In the overload relay of a 25 A motor starter, this piece carries one motor phase and must warm an upright 7 × 1 mm bimetal strip with about 1.8 W at 25 A, and survive 180 A for up to 10 s in cabinet air of up to 50 °C. Measured from the strip's middle line and its fixed root, current arrives 3.5 mm below the root on a copper link, whose flat face lies 7.3 mm behind and reaches from 5.6 mm left to 0.4 mm right; it must pass into the strip's right face 23.5 mm below the root, where the strip's 0.3 mm glass sleeve is cut away. The strip's free end swings 4 mm to the left, there is 3 mm of room to the right of the middle line and 5 mm in front, and 150,000 pieces are needed a year.

The strip needs 1.8 W, so the conductor itself must have resistance: 1.8 / 25² = 2.9 mΩ. A CuNi6 ribbon of 4 × 0.8 mm has 3.2 mm², and about 90 mm of it between the joints gives 0.10e-6 × 0.09 / 3.2e-6 = 2.8 mΩ.

That length is wound flat round the sleeve in four turns, so the broad side of the ribbon faces the strip. The pitch of 5 mm leaves 1 mm between turns on the flats; touching turns would short-circuit part of the length. Round the strip, all but the last bend follow the sleeve's edge, 0.8 mm in radius.

The tail turns back to the link and lies on it over 4 × 4 mm for a spot weld. It leaves close to the strip's root, where the strip hardly moves, so bowing doesn't work the weld. The last half turn steps in by the sleeve's 0.3 mm, and the end lies flat on bare strip for the second weld.

CAD program (CadQuery, mm):

```python
"""Heater. Ribbon wound tight on the sleeve. Its tail meets the link beside the strip's root, where nothing moves; its end lies on the bare strip.

Origin: on the strip's middle line, 3.5 below its fixed root; +x is right, +y behind, +z up."""

import cadquery as cq

LINK_Y = -4.2
STRIP_Y = -11.5
STRIP_W = 7
STRIP_T = 1
SLEEVE_T = 0.3
RIBBON_W = 4
RIBBON_T = 0.8
HEATER_PITCH = 5
HEATER_TURNS = 4
HEATER_LAP = 4
HEATER_R, HEATER_RUN = (STRIP_T + RIBBON_T) / 2 + SLEEVE_T, STRIP_W - 0.4
HALF_TURNS = [(HEATER_RUN, HEATER_R)] * (2 * HEATER_TURNS - 1) + [(HEATER_RUN + SLEEVE_T, HEATER_R - SLEEVE_T / 2)]
JOIN_TOL = 5e-5


def half_turn(run, radius):
    """Along the sleeve's +x face and round its front edge; the lead is drawn in the bend alone."""
    y = HEATER_RUN / 2 - run
    centre = cq.Vector(HEATER_R - radius, y, 0)
    path = cq.Wire.makeHelix(
        HEATER_PITCH, HEATER_PITCH / 2, radius, center=centre, dir=cq.Vector(0, 0, -1)
    ).rotate(centre, centre + cq.Vector(0, 0, 1), 180)
    bend = (
        cq.Workplane("XZ", origin=(HEATER_R, y, 0))
        .rect(RIBBON_T, RIBBON_W)
        .sweep(path, isFrenet=True)
    )
    straight = cq.Workplane("XY").box(RIBBON_T, run, RIBBON_W).translate((HEATER_R, y + run / 2, 0))
    return straight.union(bend)


tail = LINK_Y - RIBBON_T / 2 - STRIP_Y
inner, outer = HEATER_R - RIBBON_T / 2, HEATER_R + RIBBON_T / 2

heater = (
    cq.Workplane("XY", origin=(0, 0, -RIBBON_W / 2))
    .moveTo(-HEATER_LAP, tail - RIBBON_T / 2)
    .lineTo(0, tail - RIBBON_T / 2)
    .tangentArcPoint((inner, -inner))
    .lineTo(inner, HEATER_RUN / 2)
    .lineTo(outer, HEATER_RUN / 2)
    .lineTo(outer, tail - HEATER_R)
    .tangentArcPoint((-outer, outer))
    .lineTo(-HEATER_LAP, tail + RIBBON_T / 2)
    .close()
    .extrude(RIBBON_W)
)

for k, sizes in enumerate(HALF_TURNS):
    heater = heater.union(
        half_turn(*sizes)
        .rotate((0, 0, 0), (0, 0, 1), 180 * k)
        .translate((0, 0, -k * HEATER_PITCH / 2)),
        tol=JOIN_TOL,
    )

heater = heater.union(
    cq.Workplane("XY")
    .box(RIBBON_T, HEATER_RUN, RIBBON_W)
    .translate((HEATER_R - SLEEVE_T, SLEEVE_T, -HEATER_TURNS * HEATER_PITCH)),
    tol=JOIN_TOL,
)

result = heater
```
